This part holds the shafts of a right-angle gearbox on a mower deck, and its oil. Positions run from where the axes cross: Z along the input, S down the output. 4,000 a year.

- Deck face at S 192, with six 3/4 in bolts on a 203.2 mm circle.
- Output bearing cups: 88.9 × 16.5 mm, backed at S 123.6; 90 × 15.9 mm, backed at S 169.5. They are pushed toward each other.
- Rear input cup: 79.97 × 15.1 mm, backed at Z -100.8.
- Input cap: joint at Z 81, 168 mm register, eight M10 screws on 188 mm.
- Output cap: on the deck face, centred in the lower cup's bore, four M12 screws on 121 mm.
- A 164 mm gear (Z 36 to 82) enters through the register. A 122 mm pinion lies at S 53 to 102.
- G1/2 vent on top; G1/8 level plug at the input axis's height.
- Loads: 20 kN sideways at S 297; 12 kN into the rear cup; 0.35 bar inside.

Blade strikes make shock the main load, so I choose ductile iron, sand cast round one core. The parting runs through both axes, with 1° of draft.

The box is 194 × 196 mm with 8 mm side walls and 10 mm end walls. A neck joins it to a 260 × 16 mm deck flange. The strike's moment at the lower bearing is 20 kN × 117.5 mm = 2.35 kN·m. On a neck at least 132 mm outside and 112 mm inside, that gives 22 MPa. Two 11 mm ribs tie neck and flange together.

Behind each output cup the neck narrows to an 81 mm bore, which leaves a shoulder; between the two shoulders it widens to a 112 mm chamber. The rear cup sits in a blind pocket, so the driveline's push ends on solid iron and needs no cover there. The neck's mouth follows the cone of the pinion's back and clears it by nearly 4 mm.

Each plug gets a raised boss with a machined spot face for its sealing ring. The deck holes are 20 mm, which gives the bolts 0.95 mm of play.

The model, in FreeCAD:

```python
"""Housing. The axes cross at the origin; Z runs along the input and S along -Y, so in service +Y is up."""

import FreeCAD as App
import Part
from FreeCAD import Vector
from math import atan2, cos, radians, sin, tan

BOX_W, BOX_L, BOX_TOP_Z, BOX_R, DRAFT = 194, 196, 70, 6, 1
BOX_BACK_Z, BACK_BOSS_Z, BACK_BOSS_D, POCKET_Z = -88, -112, 96, -104
WALL, END_WALL, CEILING_Z, ROOM_R = 8, 10, 53, 12
RING_D, RING_Z, RING_H, RING_FOOT_Z, RING_BLEND = 212, 81, 16, 42, 5
REGISTER_D = 168  # the gears go in through it
NECK_D, NECK_BLEND = 132, 12
SADDLE_W, SADDLE_Z, SADDLE_BLEND = 72, 79, 16
NECK_FOOT_D, NECK_FOOT_S, NECK_SKIRT_D, CHAMBER_D = 144, 172, 168, 112
FLARE_D, FLARE_S = 132, 78  # room behind the pinion's teeth
RIB_T, RIB_TOP_R, RIB_FOOT_R = 11, 84, 120
FLANGE_D, FLANGE_T, DECK_S = 260, 16, 192
DECK_HOLES, DECK_HOLE_D, DECK_PCD = 6, 20, 203.2  # for 3/4 in bolts on the deck's 8 in circle
PAD_W, PAD_H, PAD_T, PAD_AT = 36, 62, 1, (36, -9)
RELIEF_D = 20.96
RELIEF_Z = 10
RELIEF_SPOT_D = 28
LEVEL_D = 9.73
LEVEL_Z = -30
LEVEL_SPOT_D = 16
PLUG_BOSS_H, SPOT_DEPTH, PORT_DEPTH = 4, 1.5, 20
CUP_TIGHT = 0.07
SLIP = 0.4
LEAD_IN = 1
SHIM_T = 1
CAP_SCREWS, CAP_PCD, CAP_SCREW_D = 8, 188, 10
OUT_SCREWS, OUT_PCD, OUT_SCREW_D = 4, 121, 12
CAP_TAP_DEPTH = 20.5
OUT_TAP_DEPTH = 26
DRILL_PAST = 3
DRILL_POINT = tan(radians(31))
TAP_DRILL = {10: 8.5, 12: 10.2}
IN_CUP_D, IN_WIDTH = 79.97, 19.8  # LM603049/LM603014
LOWER_CUP_D, LOWER_WIDTH = 90, 20  # 368/362
UPPER_CUP_D, UPPER_WIDTH, UPPER_CUP_W = 88.9, 20.6, 16.5  # 368/362A
GEAR_TEETH = 19
PINION_TEETH = 13
PINION_BACK_S = 102
REAR_SHOULDER_Z = -80
REAR_MOUTH_Z = -82
IN_SHOULDER_D = 72
REAR_CONE_Z = REAR_SHOULDER_Z - SHIM_T
REAR_CUP_Z = REAR_CONE_Z - IN_WIDTH
UPPER_CONE_S, LOWER_CONE_S = PINION_BACK_S + SHIM_T, 189.5
UPPER_CUP_S, LOWER_CUP_S = UPPER_CONE_S + UPPER_WIDTH, LOWER_CONE_S - LOWER_WIDTH
SHOULDER_D, SHOULDER_T, NECK_CORE_D = 81, 8, 73  # in the neck, behind each cup
O, X, Y, Z = Vector(0, 0, 0), Vector(1, 0, 0), Vector(0, 1, 0), Vector(0, 0, 1)
RELIEF_PORT = App.Placement(Vector(0, BOX_L / 2 + PLUG_BOSS_H, RELIEF_Z), App.Rotation(X, -90))
LEVEL_PORT = App.Placement(Vector(BOX_W / 2 + PLUG_BOSS_H, 0, LEVEL_Z), App.Rotation(Y, 90))


def section(*corners):
    """Revolve a half section about Z, from corners (radius, height) or (radius, height, fillet)."""
    points = [Vector(corner[0], 0, corner[1]) for corner in corners]
    bends = []  # start, middle and end of each corner
    for i, corner in enumerate(corners):
        p = points[i]
        if len(corner) == 2:
            bends.append((p, p, p))
            continue
        radius = corner[2]
        back = (points[i - 1] - p).normalize()
        ahead = (points[(i + 1) % len(points)] - p).normalize()
        half = back.getAngle(ahead) / 2
        inward = (back + ahead).normalize()
        run = radius / tan(half)
        bends.append((p + back * run, p + inward * (radius / sin(half) - radius), p + ahead * run))

    edges = []
    last = bends[-1][2]
    for start, middle, end in bends:
        if not last.isEqual(start, 1e-6):
            edges.append(Part.LineSegment(last, start).toShape())
        if not start.isEqual(end, 1e-6):
            edges.append(Part.Arc(start, middle, end).toShape())
        last = end
    return Part.Face(Part.Wire(edges)).revolve(O, Z, 360)


def neck_section(*corners):
    """Revolve a half section about the neck's axis, from corners (radius, S) or (radius, S, fillet)."""
    return section(*corners).rotated(O, X, 90)


def plate(corners, bottom, top):
    """A flat plate with the corners (x, y)."""
    points = [Vector(x, y, bottom) for x, y in corners]
    return Part.Face(Part.makePolygon(points + points[:1])).extrude(Vector(0, 0, top - bottom))


def point_along(edge, fraction):
    return edge.valueAt(edge.getParameterByLength(fraction * edge.Length))


def join(body, part):
    """Unite a part with the body and select the edges where they meet."""
    edges = Part.Compound([e for e in body.Edges + part.Edges if not e.Degenerated])
    body = body.fuse(part)
    return body, [e for e in body.Edges if not e.Degenerated
                  and Part.Vertex(point_along(e, 0.4)).distToShape(edges)[0] > 1e-3]


def tapped_hole(d, depth):
    """A blind thread below z = 0, with the tap drill running on past it."""
    r, floor = TAP_DRILL[d] / 2, -depth - DRILL_PAST
    return section((0, 0), (d / 2, 0), (d / 2, -depth), (r, -depth), (r, floor),
                   (0, floor - r * DRILL_POINT))


def drafted_block(depth, length, height):
    """A block from x = 0 to its depth, narrowed by the draft."""
    draft, y, z = depth * tan(radians(DRAFT)), length / 2, height / 2
    return Part.makeWedge(-y, 0, -z, draft - z, draft - y, y, depth, z, z - draft, y - draft).rotated(O, Z, -90)


def drafted_box(width, length, bottom, top, radius):
    """A rounded box with draft to both sides of the parting, x = 0."""
    half = drafted_block(width / 2, length, top - bottom).translated(Vector(0, 0, (bottom + top) / 2))
    half = half.makeFillet(radius, [e for e in half.Edges if e.CenterOfMass.x > 1])
    return half.fuse(half.mirror(O, X))


def cast_boss(d, height, blend, crown=0):
    """A blended boss below z = 0; its foot lies in the wall."""
    r, foot = d / 2, d / 2 + 4 + 1.5 * blend
    return section((0, crown), (r, 0, 0.75 * blend), (r + 4, -height, blend), (foot, -height), (foot, -height - 1),
                   (0, -height - 1))


def housing_body():
    """The outside of the housing."""
    front, back, ring_r, blend_r = BOX_L / 2 - 3, DECK_S - FLANGE_T, RING_D / 2, NECK_D / 2 + NECK_BLEND + 2

    # but for its draft, the flange's back is flat for the deck bolts
    rise = FLANGE_D / 2 * tan(radians(DRAFT))
    flange_back = plate([(0, rise - back), (FLANGE_D, -rise - back), (FLANGE_D, -DECK_S - FLANGE_T),
                         (-FLANGE_D, -DECK_S - FLANGE_T), (-FLANGE_D, -rise - back)], -FLANGE_D, FLANGE_D)
    flange = Part.makeCylinder(FLANGE_D / 2, 2 * FLANGE_T).rotated(O, X, 90)
    flange = flange.translated(Vector(0, 2 * FLANGE_T - DECK_S, 0)).common(flange_back)
    flange = flange.makeFillet(2, [e for e in flange.Edges if isinstance(e.Curve, Part.Ellipse)])
    neck = flange.fuse(neck_section(
        (0, front - 1), (blend_r, front - 1), (blend_r, front), (NECK_D / 2, front, NECK_BLEND),
        (NECK_FOOT_D / 2, NECK_FOOT_S, BOX_R), (NECK_SKIRT_D / 2, back), (0, back)))

    # one on each side of the neck
    run, spread = back - front, RIB_FOOT_R - RIB_TOP_R
    rib_top = plate([(0, run - front), (RIB_TOP_R - spread, run - front), (RIB_FOOT_R + spread, -back - run),
                     (0, -back - run)], -RIB_T, RIB_T)
    rib = drafted_block((FLANGE_D - CHAMBER_D) / 2, run + WALL, RIB_T)
    rib = rib.translated(Vector(CHAMBER_D / 2, -(front + back) / 2, 0)).common(rib_top)
    rib = rib.makeFillet(3, [e for e in rib.Edges if e.Length > run + WALL + 1])  # the two along its top
    ribs = Part.Compound([rib, rib.mirror(O, X)])

    # blends the ring's front into the neck
    saddle_plan = plate(
        [(SADDLE_W / 2 + SADDLE_BLEND, SADDLE_BLEND - ring_r), (-SADDLE_W / 2 - SADDLE_BLEND, SADDLE_BLEND - ring_r),
         (-SADDLE_W / 2 + SADDLE_BLEND, -SADDLE_BLEND - ring_r), (SADDLE_W / 2 - SADDLE_BLEND, -SADDLE_BLEND - ring_r)],
        0, SADDLE_Z)
    saddle = neck_section((0, front), (ring_r, front), (ring_r, ring_r), (NECK_D / 2, ring_r + 1, SADDLE_BLEND),
                          (NECK_D / 2, back), (0, back)).common(saddle_plan)
    saddle = saddle.makeFillet(3, [e for e in saddle.Edges
                                   if e.CenterOfMass.y < -front - 1 and e.CenterOfMass.z > NECK_D / 4])

    body = drafted_box(BOX_W, BOX_L, BOX_BACK_Z, BOX_TOP_Z, BOX_R)
    # ring under the input cap; the seam of its conical foot is turned into a corner of the box
    foot_r, rim_z, ring_fillet = BOX_W / 2 - RING_BLEND, RING_Z - RING_H, 20
    lean = atan2(ring_r - foot_r, rim_z - RING_FOOT_Z)
    reach = ring_fillet * tan(lean / 2)
    cone_r, cone_z = ring_r - reach * sin(lean), rim_z - reach * cos(lean)
    ring = section((0, RING_Z), (ring_r, RING_Z), (ring_r, rim_z, ring_fillet), (cone_r, cone_z), (0, cone_z))
    ring_foot = Part.makeCone(foot_r, cone_r, cone_z - RING_FOOT_Z, Vector(0, 0, RING_FOOT_Z))
    ring = ring.rotated(O, Z, 90).fuse(ring_foot.rotated(O, Z, 45))
    body, edges = join(body, ring)
    body = body.makeFillet(RING_BLEND, edges)
    # round the rear bearing
    back_boss = cast_boss(BACK_BOSS_D, BOX_BACK_Z - BACK_BOSS_Z + 1.5, WALL, crown=2)
    back_boss.Placement = App.Placement(Vector(0, 0, BACK_BOSS_Z), App.Rotation(Vector(1, -1, 0), 180))
    body = body.fuse(back_boss)
    body = body.fuse(neck)
    body, edges = join(body, ribs)
    body = body.makeFillet(2.5, edges)
    body, edges = join(body, saddle)
    body = body.makeFillet(3, [e for e in edges if 0 <= point_along(e, 0.5).z <= SADDLE_Z - 1])
    # pad for the rating label
    pad = Part.makeBox(PAD_T, PAD_W, PAD_H,
                       Vector(-BOX_W / 2 - PAD_T, PAD_AT[0] - PAD_W / 2, PAD_AT[1] - PAD_H / 2))
    pad = pad.makeFillet(1.5, [e for e in pad.Edges if e.Length < 2 * PAD_T])
    body = body.fuse(pad)
    for port, d in ((RELIEF_PORT, RELIEF_D), (LEVEL_PORT, LEVEL_D)):  # plug bosses
        boss = cast_boss(d + 2 * WALL, PLUG_BOSS_H + 0.5, 3)
        boss.Placement = port
        body = body.fuse(boss)
    return body


def housing_room():  # the cored oil room in box, rear pocket and neck
    start, end, r, flare = UPPER_CUP_S + SHOULDER_T, LOWER_CUP_S - SHOULDER_T, NECK_CORE_D / 2, FLARE_D / 2
    reach = (flare - r) * PINION_TEETH / GEAR_TEETH
    room = drafted_box(BOX_W - 2 * WALL, BOX_L - 2 * END_WALL, BOX_BACK_Z + WALL, CEILING_Z, ROOM_R)
    room = room.fuse(section((0, 0), (IN_SHOULDER_D / 2, 0), (IN_SHOULDER_D / 2, POCKET_Z, 2.5), (0, POCKET_Z)))
    return room.fuse(neck_section(
        (0, 0), (flare, 0), (flare, FLARE_S, 5), (r, FLARE_S + reach), (r, start),
        (CHAMBER_D / 2, start + 2, BOX_R), (CHAMBER_D / 2, end - 9, BOX_R), (r, end + 2), (0, end + 2)))


def neck_bore():  # corners from the deck inward: the lower cup's seat, and the upper's, which opens into the box
    lower, upper, r = (LOWER_CUP_D - CUP_TIGHT) / 2, (UPPER_CUP_D - CUP_TIGHT) / 2, SHOULDER_D / 2
    mouth = UPPER_CUP_S - UPPER_CUP_W - LEAD_IN
    return ([(lower + LEAD_IN, DECK_S), (lower, DECK_S - LEAD_IN), (lower, LOWER_CUP_S), (r, LOWER_CUP_S), (r, UPPER_CUP_S)],
            [(upper, UPPER_CUP_S), (upper, mouth), (upper + SLIP, mouth - 2 * LEAD_IN), (upper + SLIP, BOX_L / 2 - END_WALL)])


def polar_array(tool, pcd, start, count, placement):
    """Copies of a tool round the Z axis of a placement."""
    tool = tool.translated(Vector(pcd / 2, 0, 0))
    tools = Part.Compound([tool.rotated(O, Z, start + 360 * i / count) for i in range(count)])
    tools.Placement = placement
    return tools


lower, upper = neck_bore()
seat = (IN_CUP_D - CUP_TIGHT) / 2
ring_top = App.Placement(Vector(0, 0, RING_Z), App.Rotation())
deck = App.Placement(Vector(0, -DECK_S, 0), App.Rotation(X, 90))
cap_tap = tapped_hole(CAP_SCREW_D, CAP_TAP_DEPTH)
out_tap = tapped_hole(OUT_SCREW_D, OUT_TAP_DEPTH)
deck_hole = Part.makeCylinder(DECK_HOLE_D / 2, 2 * FLANGE_T, Vector(0, 0, -2 * FLANGE_T))

housing = housing_body().cut(housing_room())
# register of the input cap
housing = housing.cut(section((0, 0), (REGISTER_D / 2, 0), (REGISTER_D / 2, RING_Z - LEAD_IN),
                              (REGISTER_D / 2 + LEAD_IN, RING_Z), (0, RING_Z)))
# seat of the rear bearing with its lead-in
housing = housing.cut(section((0, REAR_CUP_Z), (seat, REAR_CUP_Z), (seat, REAR_MOUTH_Z), (seat + 4, REAR_MOUTH_Z + 4),
                              (0, REAR_MOUTH_Z + 4)))
housing = housing.cut(neck_section((0, DECK_S), *lower, *upper, (0, upper[-1][1])))
housing = housing.cut(polar_array(cap_tap, CAP_PCD, 180 / CAP_SCREWS, CAP_SCREWS, ring_top))
housing = housing.cut(polar_array(out_tap, OUT_PCD, 180 / OUT_SCREWS, OUT_SCREWS, deck))
housing = housing.cut(polar_array(deck_hole, DECK_PCD, 90, DECK_HOLES, deck))
for port, d, spot_d in ((RELIEF_PORT, RELIEF_D, RELIEF_SPOT_D), (LEVEL_PORT, LEVEL_D, LEVEL_SPOT_D)):
    hole = section((0, 0), (spot_d / 2, 0), (spot_d / 2, -SPOT_DEPTH), (d / 2, -SPOT_DEPTH), (d / 2, -PORT_DEPTH),
                   (0, -PORT_DEPTH))
    hole.Placement = port
    housing = housing.cut(hole)

result = housing
Part.show(result)
```
